Inside each pole of a 480 V transfer switch, an insulating hub in two halves turns with an earthed steel shaft, a hexagon of 27 mm across flats, and the halves' joint runs all round the hub at its middle. Live copper turns with the hub, 28 mm from the shaft's axis at the nearest, and a flexible braid passes on both sides, so the open joint must be covered until at least 25.4 mm of surface lies between copper and shaft. The hub measures 44 mm across at its ends and 43 mm at the joint, between two side walls 54 mm apart that come together as the halves close; 900 covers are needed a year.

The joint would give the voltage a short way straight to the shaft, so it needs a cover without a seam of its own. A tube has none. I saw it from filament-wound glass laminate, which insulates, stays stiff beside warm copper and needs no mould.

The tube slips over one half of the hub before the other closes, and the side walls then keep it in place without a fastener. Its 44.2 mm bore passes the hub's 44 mm ends, and its length of 53.6 mm leaves 0.4 mm between the walls.

A creeping current now has to go round the tube's end, back under it to the middle and in through the joint. That is 26.8 + 5.9 = 32.7 mm, even at the hexagon's corners. At 47 mm outside, the wall is 1.4 mm thick and the live copper still clears it by 28 - 23.5 = 4.5 mm.

CAD program (build123d, mm):

```python
"""Hub sleeve. It covers the seam between the carrier's halves, where the braid passes the earthed shaft."""

from build123d import *

UP = (Align.CENTER, Align.CENTER, Align.MIN)
HUB_D = 44
CARRIER_IN = 27
HUB_SLEEVE_D, HUB_SLEEVE_BORE, HUB_SLEEVE_L = HUB_D + 3, HUB_D + 0.2, 2 * CARRIER_IN - 0.4
outer = HUB_SLEEVE_D
bore = HUB_SLEEVE_BORE
length = HUB_SLEEVE_L

with BuildPart() as piece:
    Cylinder(outer / 2, length, align=UP)
    Hole(bore / 2)

result = piece.part
```
